Chest and belly of a reception robot, as seen by visitors. No screw may show. Heights are above the floor; x is sideways from the mast's axis, and the back shell meets this one in the plane through that axis.

- Half widths at that seam: 120 mm at 940 mm height, 151 at 1,165, 164 at 1,250, closing to the neck near 1,296.
- Lower edge: shared with the leg shell, a V through 787 mm at x = ±161, sloping 45 degrees, its tip rounded to 105 mm radius.
- Two ribs inside, at 900 and 1,142 mm, carry the shell.
- Two steel brackets for a 528 x 322 mm screen pass through the chest: 49 mm over both, from 1,022 to 1,118 mm high. The screen hides what lies behind it.
- Each arm's flat inner face stands at x = 151. The neck needs an 84 mm hole.
- A microphone with an 8 mm snap-in barrel sits at 1,250 mm.
- 150 a year.

The shell is widest at its seam, so it leaves a tool to the front, waist and all. I vacuum-form it in ABS, 3 mm thick, trim it on the router and paint it gloss. With screws forbidden, it is bonded to its two ribs; it carries little but its own weight.

The screen's weight goes through the brackets, so the chest only has to let them by. A window of 68 x 128 mm with 12 mm corners leaves 9 mm or more on each side, room for leads as well, and the screen covers it entirely.

At the shoulders I cut the form off flat at x = 150. The hips are wider than that too, so the cut starts at 1,066 mm; from there up the chest is so wide only around shoulder height. The cut opens just there, and the arm closes it with a 1 mm gap. The neck's hole is cut half from this shell. The edges stand back 0.3 mm, as the neighbours' do, for seams of 0.6 mm; the lower edge does so straight up, which leaves about 0.4 mm on the V's slopes. One 8 mm hole takes the microphone.

CAD program (build123d, mm):

```python
"""Front torso shell."""

import math
from bisect import bisect
from functools import cache
from itertools import accumulate
from build123d import *

SKIRT_ROWS = ((12, 324, 227, 24), (55, 321, 224, 6), (100, 317, 220, 0), (150, 293, 208, 0), (200, 251, 187, 0),
              (250, 205, 163, 0), (300, 164, 144, 0), (350, 137, 131, 0), (395, 122, 122, 0), (435, 116, 116, 0))
BODY_ROWS = ((405, 120, 120, 120, 2), (470, 120, 119, 120, 2), (540, 124, 117, 120, 2), (610, 137, 120, 124, 2.1),
             (680, 158, 125, 130, 2.2), (745, 165, 125, 131, 2.2), (810, 155, 117, 121, 2.2), (876, 131, 103, 104, 2.2),
             (940, 120, 96, 95, 2.2), (1020, 126, 100, 96, 2.3), (1100, 139, 110, 100, 2.4), (1165, 151, 112, 100, 2.5),
             (1215, 163, 104, 94, 2.6), (1250, 164, 92, 85, 2.6), (1276, 152, 77, 73, 2.5), (1289, 123, 61, 59, 2.3),
             (1296, 75, 44, 43, 2.1), (1299, 28, 24, 24, 2))
HEAD_ROWS = ((0, 105, 109, 106, 104, 2.6), (50, 98, 98, 100, 98, 2.4), (96, 80, 77, 83, 81, 2.1), (138, 55, 55, 55, 55, 2))
UPPER_ARM_ROWS = ((146, 1219, 60, 57, 0), (175, 1212, 54, 55, 20), (196, 1189, 45, 51, 50), (207, 1148, 38, 45, 78), (213, 1090, 36, 40, 88), (214, 1050, 35, 38, 90))
FOREARM_ROWS = ((0, 10, 35, 38, 0), (0, -25, 35, 38, 10), (-16, -65, 34, 37, 50), (-58, -80, 33, 34, 88), (-110, -72, 28, 28, 104), (-169, -56, 22, 21, 106))
WALL = 3
SEAM = 0.3
HIP_SIDE, HIP_FRONT, HIP_BACK = (161, 787), (45, 105), (22, 250)  # joint of torso and legs: x and z at the sides; slope and tip radius
ARMHOLE_X, NECK_HOLE = 150, 84
WINDOW_Z, WINDOW = 1066, (68, 128, 12)  # behind the screen
MIC_Z = 1250
MIC_HOLE = 8
HEAD_Z = 1438
SHELF_Z = 1400
UP = (Align.CENTER, Align.CENTER, Align.MIN)


def sind(angle):
    return math.sin(math.radians(angle))


def cosd(angle):
    return math.cos(math.radians(angle))


@cache
def batten(rows):
    """A fair curve (natural cubic spline) through the rows: gives the row at any share of its length."""
    steps = [math.dist(a[:3], b[:3]) for a, b in zip(rows, rows[1:])]
    run = [0, *accumulate(steps)]
    bows = [[0] * len(rows[0]) for _ in rows]
    for _ in range(30):
        for k in range(1, len(rows) - 1):
            g, h = steps[k - 1], steps[k]
            bows[k] = [(6 * ((c - b) / h - (b - a) / g) - g * p - h * q) / (2 * (g + h)) for a, b, c, p, q in zip(*rows[k - 1:k + 2], bows[k - 1], bows[k + 1])]

    def row(share):
        k = min(max(bisect(run, share * run[-1]) - 1, 0), len(steps) - 1)
        t = (share * run[-1] - run[k]) / steps[k]
        return [(1 - t) * a + t * b - t * (1 - t) * steps[k] ** 2 * ((2 - t) * p + (1 + t) * q) / 6 for a, b, p, q in zip(rows[k], rows[k + 1], bows[k], bows[k + 1])]
    return row


def oval(turn, fullness):
    r = (abs(cosd(turn)) ** fullness + abs(sind(turn)) ** fullness) ** (-1 / fullness)
    return r * cosd(turn), r * sind(turn)


def skirt_form(share, turn):
    z, lobe, flank, tuck = batten(SKIRT_ROWS)(share)
    swell = (1 - cosd(3 * turn)) / 2
    r = flank + (lobe - flank) * swell - tuck * swell ** 7
    return Vector(r * cosd(turn + 30), r * sind(turn + 30), z)


def body_form(share, turn):
    z, half, front, back, fullness = batten(BODY_ROWS)(share)
    u, v = oval(turn + 45, fullness)
    return Vector(half * u, v * (back if v > 0 else front), z)


def leg_form(share, turn):
    return body_form(0.42 * share, turn)


def torso_form(share, turn):
    return body_form(0.22 + 0.78 * share, turn)


def head_form(share, turn):
    x, up, down, front, back, jaw = batten((*((-r[0], *r[1:]) for r in HEAD_ROWS[:0:-1]), *HEAD_ROWS))(share)
    u, v = oval(turn, 2 if sind(turn) > 0 else jaw)
    return Vector(x, u * (back if u > 0 else front), HEAD_Z + v * (up if v > 0 else down))


def upper_arm_form(share, turn):
    x, z, wide, deep, shoulder = batten(UPPER_ARM_ROWS)(share)
    u, v = oval(turn + 135, 2.2)
    return Vector(x, 0, z) + Vector(0, deep * v, -wide * u).rotate(Axis.Y, shoulder)


def forearm_form(share, turn):
    y, z, wide, deep, elbow = batten(FOREARM_ROWS)(share)
    u, v = oval(turn + 135, 2.2)
    return Vector(0, y, z) + Vector(-wide * u, deep * v).rotate(Axis.X, -elbow)


SECTIONS = {skirt_form: (13, 36), leg_form: (11, 24), torso_form: (40, 24), head_form: (9, 20), upper_arm_form: (12, 16), forearm_form: (14, 16)}


@cache
def skin(form, inset=0):
    """The solid lofted through a form's sections; with an inset, the room that lies so far under its surface."""
    count, around = SECTIONS[form]
    sections = []
    for i in range(count):
        s, points = i / (count - 1), []
        for t in (360 * j / around for j in range(around)):
            out = (form(s, t + 0.1) - form(s, t - 0.1)).cross(form(s + 0.001, t) - form(s - 0.001, t)).normalized()
            points.append(form(s, t) - out * inset)
        if i in (0, count - 1):  # the ends stay flat
            way = (form(s, 120) - form(s, 0)).cross(form(s, 240) - form(s, 0)).normalized()
            level = sum(p.dot(way) for p in points) / around
            points = [p + way * (level - p.dot(way)) for p in points]
        sections.append(Wire([Edge.make_spline(points, periodic=True, parameters=list(range(around + 1)))]))
    return Solid.make_loft(sections)


@cache
def spot(form, start, way):
    """The place, z outward, where a ray from inside leaves the skin."""
    hits = skin(form).faces().sort_by(SortBy.AREA)[-1].find_intersection_points(Axis(start, way))
    point, normal = max(hits, key=lambda hit: hit[0].dot(Vector(way)))
    return Plane(point, x_dir=Vector(0, 0, 1).cross(normal), z_dir=normal).location


def slab(x=(-400, 400), y=(-400, 400), z=(0, 1600)):
    return Solid.make_box(abs(x[1] - x[0]), abs(y[1] - y[0]), abs(z[1] - z[0]), Plane((min(x), min(y), min(z))))


def mic_place():
    return spot(torso_form, (0, 0, MIC_Z), (0, -1, 0))


def hip_line(side):
    """All that lies above the joint of torso and legs, seen along y: a V with a round tip."""
    (slope, radius), (x, z) = HIP_BACK if side > 0 else HIP_FRONT, HIP_SIDE
    rise = sind(slope) / cosd(slope)
    with BuildSketch(mode=Mode.PRIVATE) as above:
        Polygon((0, z - x * rise), (x + 30, z + 30 * rise), (x + 30, 1400), (-x - 30, 1400), (-x - 30, z + 30 * rise), align=None)
        fillet(above.vertices().sort_by(Axis.Y)[0], radius)
    return above.sketch


def torso_half(side, opening_z, opening):
    with BuildPart() as half:
        extrude(Plane.XZ.offset(-side * SEAM) * Pos(0, SEAM) * hip_line(side), 200, dir=(0, side, 0))
        for x in (ARMHOLE_X, -ARMHOLE_X):
            add(slab(x=(x, 2 * x), z=(WINDOW_Z, SHELF_Z)), mode=Mode.SUBTRACT)
        with Locations((0, 0, MIC_Z)):
            Cylinder(NECK_HOLE / 2, 200, align=UP, mode=Mode.SUBTRACT)
        with BuildSketch(Plane.XZ.offset(-side * 50)), Locations((0, opening_z)):
            RectangleRounded(*opening)
        extrude(amount=-side * 200, mode=Mode.SUBTRACT)
        add(skin(torso_form), mode=Mode.INTERSECT)
        add(skin(torso_form, WALL), mode=Mode.SUBTRACT)
    return half.part


with BuildPart() as shell:
    add(torso_half(-1, WINDOW_Z, WINDOW))
    with Locations(mic_place()):
        Hole(MIC_HOLE / 2, 2 * WALL)

result = shell.part
```
